- Forms the idle pivot of a robot's tilting wrist. A fast shaft for the last axis runs through its middle.
- Datum: outer face of the wrist's ear, z outward along the tilt axis.
- Wrist: bore 24, and four M3 threads on a 31 circle.
- The forearm holds a bearing, 40 × 52 × 7, at z 4 to 11. Its outer ring is tight against a ledge on the inner side; nothing else keeps the bearing in. The inner ring is about 45 across outside.
- The shaft, 8 mm, turns at 2000 r/min in two flanged bearings, 8 × 16 × 5 with flange 18 × 1.
- The toothed part of the shaft's pulley begins at z 14.5; its boss, 10 across, reaches in to z 12.5.
- Fitted last, from outside through the bearing.
- Load about 500 N across the axis at peak; 150 a year.

Wrist pivot and shaft share one axis, so every seat is turned in one chucking from 7075-T6.

A 24 mm spigot, 11.5 long, centres the hub in the wrist. Outside the ear follows a journal of 39.99 mm, on which the inner ring can slide because the outer one is tight. A lip of 43 mm at z 11.5 closes the bearing in with 0.5 mm of float. It is smaller than the inner ring's outside, so it can't rub on the outer ring.

A straight 16.01 mm bore takes a flanged bearing at each end, which sets them as far apart as the hub allows. The outer flange lies in a 20 mm opening in the lip, and the hub ends at z 13, 1.5 mm before the pulley's toothed part.

Four M3 screws are sunk 5 mm into the outer face, which keeps their heads clear of the pulley. All of it goes in from outside.

CAD program (CadQuery, mm):

```python
"""Wrist hub."""

import cadquery as cq

LEAD = 0.5  # lead-in chamfer of spigot and journal; the bore has 0.3
IDLE_EAR = (-35.5, -22)
SLIP = 0.03
EASY = 0.01
IDLE = (40, 52, 7)  # bearing 6808
WRIST_HUB_END = -47
WRIST_HUB_PILOT = 24
WRIST_HUB_PCD = 31
WRIST_HUB_IN = -24
WRIST_LIP = (43, 1.5, 20)  # on the wrist hub, it shuts the idle bearing in against the ledge of the fork: across, thick, bore
SMALL = (8, 16, 5, 18, 1)  # flanged bearing F688

CLEAR = {3: 3.4, 4: 4.5, 5: 5.5}
SINK, SUNK = {3: 6, 4: 7.5, 5: 9.5}, {3: 3.5, 4: 4.5, 5: 5.5}  # counterbores, across and deep


def spigot(d, z0, z1):
    """A pilot with its lead-in at z0."""
    r = (d - SLIP) / 2
    return [(r - LEAD, z0), (r, z0 + LEAD), (r, z1)]


WRIST_HUB_T, WRIST_HUB_REACH = IDLE_EAR[0] - WRIST_HUB_END, WRIST_HUB_IN - IDLE_EAR[0]
IDLE_R = (IDLE[0] - EASY) / 2
WRIST_LIP_TOP = WRIST_HUB_T + WRIST_LIP[1]
BORE_R = (SMALL[1] + EASY) / 2

outside = [
    *spigot(WRIST_HUB_PILOT, -WRIST_HUB_REACH, 0),
    (IDLE_R - LEAD, 0),
    (IDLE_R, LEAD),
    (IDLE_R, WRIST_HUB_T),
    (WRIST_LIP[0] / 2, WRIST_HUB_T),
    (WRIST_LIP[0] / 2, WRIST_LIP_TOP),
]
inside = [
    (BORE_R + 0.3, -WRIST_HUB_REACH),
    (BORE_R, 0.3 - WRIST_HUB_REACH),
    (BORE_R, WRIST_HUB_T - 0.3),
    (BORE_R + 0.3, WRIST_HUB_T),
    (WRIST_LIP[2] / 2, WRIST_HUB_T),
    (WRIST_LIP[2] / 2, WRIST_LIP_TOP),
]
seat = WRIST_HUB_T - SUNK[3]

result = (
    cq.Workplane("XZ")
    .polyline(outside + inside[::-1])
    .close()
    .revolve(360, (0, 0, 0), (0, 1, 0))
    .copyWorkplane(cq.Workplane("XY", origin=(0, 0, WRIST_LIP_TOP)))
    .polarArray(WRIST_HUB_PCD / 2, 45, 360, 4)
    .cboreHole(CLEAR[3], SINK[3], WRIST_LIP_TOP - seat)
)
```
